In the open air above a drone's wing, this rod carries a servo's push and pull to a control surface through a ball link at each end. The balls' centres are 214 mm apart; each link has an M2 thread whose mouth lies 17 mm from its ball's centre, should grip 8 mm of rod, and must allow 1.5 mm of adjustment either way, while a carbon tube of 4 mm outside and 2.1 mm bore, 177 mm long, is slid over the rod and glued to stiffen it. The load is up to 36 N in normal use and 110 N when the servo stalls, dew and rain reach it, and with two in each aircraft 120 are needed a year.

Taken alone, a thin rod of this length would buckle: 1.8 mm steel wire gives way at about 21 N. The carbon tube deals with that, so the rod itself only needs good threads and enough strength in pull. At 110 N an M2 thread, with 2.1 mm² of section, sees 52 MPa.

I use stainless steel 304 wire, straightened and cut to length, because it stands in the weather without a coating. The threads are rolled. The 1.8 mm wire is close to the thread's pitch diameter of 1.74 mm, as a blank for that must be: rolling raises the crests to 2 mm, which still pass through the tube's 2.1 mm bore.

The length follows from the links: 214 - 2 x (17 - 8) = 196 mm. Each thread is 12 mm long. That covers the 8 mm grip and 1.5 mm of adjustment either way, with some thread to spare.

CAD program (CadQuery, mm):

```python
"""Pushrod. M2 at both ends."""

import cadquery as cq

UPPER, LOWER = 1, -1
ROOT_X, TIP_X = 63.5, 797
NOSE_ROOT, NOSE_TIP = -2, 391  # leading edge
REAR_ROOT, REAR_TIP = 355, 560  # rear edge of the fixed wing
SECTION = {UPPER: (0, 1.15, 1.85, 2.7, 4, 5.7, 7, 7.75, 7.7, 6.9, 5.3, 3.4, 1.5), LOWER: (0, -0.75, -1.17, -1.65, -2.35, -3.2, -3.7, -3.9, -3.75, -3.35, -2.7, -1.95, -1.2)}
SKIN = 0.25
HINGE_X = (281, 506, 771)
HINGE_AFT, KNUCKLE_R = 1.65, 1.1  # the pins lie this far behind the wing, and one knuckle's radius under its top
HORN_X = HINGE_X[0]
HORN_ARM = 18
HORN_T = 3
SERVO_X, SERVO_Y, SERVO_Z, SERVO_ARM = 275, 206, 24.5, 11
STAR_TOP = 16.6
BALL_RISE = 3.8
LINK_L = 17
LINK_GRIP = 8
ROD_D = 2
ROD_WIRE_D = 1.8


def lead_y(x):
    return NOSE_ROOT + (NOSE_TIP - NOSE_ROOT) * (x - ROOT_X) / (TIP_X - ROOT_X)


def rear_y(x):
    return REAR_ROOT + (REAR_TIP - REAR_ROOT) * (x - ROOT_X) / (TIP_X - ROOT_X)


def chord(x):
    return rear_y(x) - lead_y(x)


def hinge_point(x):
    return cq.Vector(x, rear_y(x) + HINGE_AFT, chord(x) * SECTION[UPPER][-1] / 100 + SKIN - KNUCKLE_R)


HINGE_WAY = (hinge_point(TIP_X) - hinge_point(ROOT_X)).normalized()
HINGE_UP = HINGE_WAY.cross(cq.Vector(-HINGE_WAY.y, HINGE_WAY.x, 0)).normalized()
ARM_BALL = cq.Vector(SERVO_X + SERVO_ARM, SERVO_Y, SERVO_Z + STAR_TOP + BALL_RISE)
HORN_BALL = hinge_point(HORN_X) + HINGE_UP * HORN_ARM + HINGE_WAY * (HORN_T / 2 + BALL_RISE)
ROD_SPAN = (HORN_BALL - ARM_BALL).Length
ROD_L = round(ROD_SPAN - 2 * (LINK_L - LINK_GRIP))
ROD_THREAD = 12

rod = (
    cq.Workplane("XY")
    .circle(ROD_D / 2)
    .extrude(ROD_THREAD)
    .faces(">Z")
    .workplane()
    .circle(ROD_WIRE_D / 2)
    .extrude(ROD_L - 2 * ROD_THREAD)
    .faces(">Z")
    .workplane()
    .circle(ROD_D / 2)
    .extrude(ROD_THREAD)
)

result = rod
```
